A long, soft compression spring lifts a tow pin and would buckle if left alone. We want something inside it to keep it straight, 300 a year.

Heights are from the spring's lower seat, a 3 mm plate with a 4.5 mm hole on the axis, countersunk on its underside for an M4 x 12 screw. The spring has 1.5 mm wire and is 19 outside. Its upper part runs in a 21 mm bore in the pin. With the pin up, the pin's tail is at 52 and the bore's end at 112; the pin then travels 50 down. The spring gives 31 to 53 N. Some floor dust gets in.

The spring is held by the pin's bore wherever it is inside the pin. Only the stretch below the tail is free, and that is longest with the pin up: 52 mm. A rod 58 long covers it and reaches 6 mm into the bore. With the pin down, the bore's end is at 62, so the rod still has 4 mm to spare.

The spring is 16 mm inside. A 14 mm rod leaves 1 mm all round, enough for the coils to slide, and 1.5 mm chamfers keep them from catching on its end.

It is turned from free-cutting bar and zinc plated. The screw enters 9 mm past the plate, so the base has a blind M4 thread a little deeper than that.

The model, in CadQuery:

```python
"""Spring guide."""

import math
import cadquery as cq

PITCH = {3: 0.5, 4: 0.7, 5: 0.8, 6: 1, 8: 1.25, 12: 1.75}
TAP_RUN, DRILL_RUN = 2, 4  # pitches of thread and of core hole past a screw's tip
WALL = 3
SPRING_GUIDE_D, SPRING_GUIDE_L = 14, 58


def blind_thread(m, screw_in):
    """A tapped hole, up from z = 0, for a screw that enters screw_in deep, with the core hole and the drill's point beyond."""
    core, drilled = m - PITCH[m], screw_in + DRILL_RUN * PITCH[m]
    tapped = screw_in + TAP_RUN * PITCH[m]
    point = core / 2 / math.tan(math.radians(59))
    return (
        cq.Workplane("XZ")
        .polyline([
            (0, 0),
            (m / 2, 0),
            (m / 2, tapped),
            (core / 2, tapped),
            (core / 2, drilled),
            (0, drilled + point),
        ])
        .close()
        .revolve(360, (0, 0, 0), (0, 1, 0))
    )


SPRING_GUIDE_SCREW_IN = 12 - WALL

guide = (
    cq.Workplane("XY")
    .circle(SPRING_GUIDE_D / 2)
    .extrude(SPRING_GUIDE_L)
    .faces("<Z or >Z")
    .edges()
    .chamfer(1.5)
    .cut(blind_thread(4, SPRING_GUIDE_SCREW_IN))
)

result = guide
```
